This is the first gear on the drive motor of a small floor robot. It sits in a closed, greased gear case. Heights run along the shaft from the near face of the wheel it drives.

- Driven wheel: nylon PA6, module 0.5, 54 teeth, 20 degrees, profile shift -0.3, face z 0 to 3.2, with 0.2 mm of float each way. Centre distance 16.5 mm.
- Motor shaft: 2.0 mm, with a flat 0.7 mm from its centre, from z -0.1 to its end at z 3.4.
- The case's ceiling is at z 3.8; nothing else stands within 6 mm of the shaft.
- Torque 7 mN·m in normal drive and 20 mN·m at the current limit, both ways, at up to 5,000 rpm.
- It must stay on the shaft without any other part.
- 100,000 a year.

The centre distance settles the count: 2 × 16.5 / 0.5 - 54 = 12 teeth. So few would be undercut, since (17 - 12) / 17 = 0.29, and a shift of +0.3 cures that and matches the wheel's -0.3.

Acetal runs well against nylon and moulds accurately at this size. At the current limit the teeth carry 20 / 3 = 6.7 N, or 6.7 / (3.2 × 0.5 × 0.3) = 14 MPa, which it bears easily.

The pinion is 3.5 mm long, z -0.1 to 3.4, so it covers all but 0.1 mm of the wheel's face wherever that floats. The bore is a D of 1.96 mm, a press fit of 0.04 mm; the flat carries the torque and the press keeps the pinion in place. About 1.5 mm of wall remains between bore and tooth root.

The part in CadQuery (millimetres):

```python
"""Wheel pinion. The driven wheel's near face, the brief's z 0, is at z 12.1 here."""

import math
import cadquery as cq

PLAY = 0.2
PIN_GRIP = 0.02
WHEEL_STAGES = [(0.5, 12, 54), (0.6, 12, 46), (0.8, 12, 36)]  # module, pinion, wheel
PINION_SHIFT = 0.3
LAYER_OUT = (12.1, 15.3)
WHEEL_PINION_FACE = (LAYER_OUT[0] - 0.1, LAYER_OUT[1] + PLAY)
SHAFT_FLAT = 0.3
WHEEL_MOTOR_SHAFT = 2


def polar(radius, angle):
    return radius * math.cos(math.radians(angle)), radius * math.sin(math.radians(angle))


def teeth(module, count, shift=0):
    """An involute spur gear, 20 degrees, with a tooth on +x, thinned for backlash."""
    pitch, pressure = module * count / 2, math.radians(20)
    base, tip, root = pitch * math.cos(pressure), pitch + module * (1 + shift), pitch - module * (1.25 - shift)
    middle = (base + tip) / 2

    def half_tooth(radius):
        roll = math.acos(base / radius)
        at_pitch = (math.pi / 2 + 2 * shift * math.tan(pressure) - 0.12) / count
        return math.degrees(at_pitch + math.tan(pressure) - pressure - math.tan(roll) + roll)

    outline = cq.Workplane("XY").moveTo(*polar(root, -half_tooth(base)))
    for k in range(count):
        angle = 360 * k / count
        if k:
            outline = outline.lineTo(*polar(root, angle - half_tooth(base)))
        outline = (
            outline.lineTo(*polar(base, angle - half_tooth(base)))
            .threePointArc(polar(middle, angle - half_tooth(middle)), polar(tip, angle - half_tooth(tip)))
            .lineTo(*polar(tip, angle + half_tooth(tip)))
            .threePointArc(polar(middle, angle + half_tooth(middle)), polar(base, angle + half_tooth(base)))
            .lineTo(*polar(root, angle + half_tooth(base)))
        )
    return outline.close()


def flatted(diameter):
    """A motor shaft's section with its flat."""
    radius = diameter / 2
    x = radius - SHAFT_FLAT
    y = math.sqrt(radius**2 - x**2)
    return cq.Workplane("XY").moveTo(x, y).threePointArc((-radius, 0), (x, -y)).close()


def motor_pinion(module, count, face, shaft):
    width = face[1] - face[0]
    bore = flatted(shaft - 2 * PIN_GRIP).extrude(width)
    return teeth(module, count, PINION_SHIFT).extrude(width).cut(bore).translate((0, 0, face[0]))


result = motor_pinion(*WHEEL_STAGES[0][:2], WHEEL_PINION_FACE, WHEEL_MOTOR_SHAFT)
```
